When a rider stands on a wheelchair's footplate, the legrest tries to fold back under the seat. This part leads that moment into the seat's front cross bar.

Datum: middle of the bar's underside; x forward, z up.
- Bar: 60 mm wide, two T-slots for M6 at x ±15, running across the chair.
- Legrest: a channel with side flanges 264 mm apart inside. M6 holes in each flange at (32.7, −36.7) and (45.4, −99.4). Square to the line of these holes, the inner face of the channel's front wall is 19 mm ahead, and the flanges end 16 mm behind.
- Load: 1,080 N down, 155 mm ahead of the flange holes. Assume that nothing else holds the legrest.
- It must go in between the flanges without forcing, after coating.
- Outdoor use, shoes and splashes. Light. 60 a year.

One folded U does the job: a flat top under the bar and two legs inside the legrest's flanges. It is 263.4 mm wide, 0.3 mm clear on each side for bending and powder coat.

The load makes 1,080 × 155 = 167 N m, half for each leg. Over the 64 mm between a leg's two screws this is 1,300 N at the lower one. At the throat, 47 mm above it, the leg is 26.3 mm wide. In 4 mm sheet the stress is 1,300 × 47 / (4 × 26.3²/6), about 133 MPa, under the 160 or more at which 5052-H32 yields. The throat has a radius of 22 mm, since a sharp corner would crack just there.

The top is 71 mm deep. Four screws hold it to both slots, 234 mm apart across the chair, close to the legs. Between them a window saves mass. 5052 folds at a radius of one thickness without cracking, which a harder alloy would not.

The strength of the top hangs on how near its screws are to the legs. The load tips the yoke about its rear edge, 222 mm behind the load and 43 mm behind the front screws, so these pull with about 2,550 N each. At 208 mm apart they would stand 26 mm inboard of the middle of the legs. Even if the legs kept the corners square, the sheet would bend with 2,550 × 26 / 2 = 33 N m, and over its full depth the stress would be 33,000 / (71 × 4²/6), about 175 MPa, where 160 may be the yield. At 234 mm apart they stand 12.7 mm inboard, and the same sum gives 16.2 N m and about 86 MPa. If the corners give a little, so that the sheet takes three quarters of the moment at the screws instead of half, it is 128 MPa, still under 160. The holes are so near the bends that they are drilled after folding, before the powder coat. The screw heads, 10.5 mm wide, stay 1.4 mm clear of the bends.

CAD program (CadQuery, mm):

```python
"""Legrest yoke. Here x is forward, y up and z across; the brief's datum lies at (465, 473, 0)."""

import cadquery as cq

CLEAR = {3: 3.4, 4: 4.5, 5: 5.5, 6: 6.6, 8: 9}
NEST = 0.3  # play on each side of a folded piece that nests in another, for bending and powder
PROFILE_H = 30
CORE_PITCH = 30
SILL_FOOT = 503
SEAT_BARS = (110, 310, 465)
PAN_T = 3
APRON_BEND = (509, 506)
LEG_LEAN = 11.5
LEG_HALF = 135
LEG_DEPTH = 38
YOKE_T, YOKE_SPAN, YOKE_SCREWS_Y, YOKE_BOLTS = 4, (437, 508), 117, (66, 130)

# the origin of legrest and footplate: x forward from the legrest's face, y up along it
LEG = (
    cq.Location((*APRON_BEND, 0))
    * cq.Location((0, 0, 0), (0, 0, 1), LEG_LEAN)
    * cq.Location((-PAN_T, 0, 0))
)
YOKE_HOLES = [(-LEG_DEPTH / 2 - PAN_T, -down) for down in YOKE_BOLTS]
YOKE_TOP = SILL_FOOT - PROFILE_H


def on_legrest(x, y):
    return (LEG * cq.Location((x, y, 0))).toTuple()[0][:2]


(rear, front), half, toe = YOKE_SPAN, LEG_HALF - PAN_T - NEST, -YOKE_BOLTS[1] - 13
foot = on_legrest(1 - LEG_DEPTH, toe)[1]

# side view: x, y and corner radius
corners = [
    (rear, YOKE_TOP, 0),
    (rear, 440, 8),
    (490, 425, 22),
    (*on_legrest(1 - LEG_DEPTH, toe), 8),
    (*on_legrest(-7, toe), 8),
    (front, YOKE_TOP - 14, 10),
    (front, YOKE_TOP, 0),
]
yoke = (
    cq.Workplane("XY")
    .polyline([(x, y) for x, y, _ in corners])
    .close()
    .extrude(half, both=True)
)
for x, y, radius in corners:
    if radius:
        yoke = yoke.edges(cq.selectors.NearestToPointSelector((x, y, 0))).fillet(radius)

# the folded sheet: outside bends, then the room between the cheeks
yoke = yoke.edges("|X and >Y").fillet(2 * YOKE_T)
inside = (
    cq.Workplane("XY")
    .box(front + 40 - rear, YOKE_TOP - YOKE_T - foot, 2 * (half - YOKE_T), centered=(False, False, True))
    .edges("|X and >Y")
    .fillet(YOKE_T)
    .translate((rear, foot, 0))
)
yoke = yoke.cut(inside)

window = (
    cq.Workplane("XZ", origin=((rear + front) / 2, YOKE_TOP, 0))
    .rect(front - rear - 28, 160)
    .extrude(YOKE_T)
    .edges("|Y")
    .fillet(10)
)
screws = (
    cq.Workplane("XZ", origin=(SEAT_BARS[-1], YOKE_TOP, 0))
    .rarray(CORE_PITCH, 2 * YOKE_SCREWS_Y, 2, 2)
    .circle(CLEAR[6] / 2)
    .extrude(YOKE_T)
)  # so near the bends that they are drilled after folding
bolts = (
    cq.Workplane("XY")
    .pushPoints([on_legrest(*at) for at in YOKE_HOLES])
    .circle(CLEAR[6] / 2)
    .extrude(LEG_HALF, both=True)
)

result = yoke.cut(window).cut(screws).cut(bolts)
```
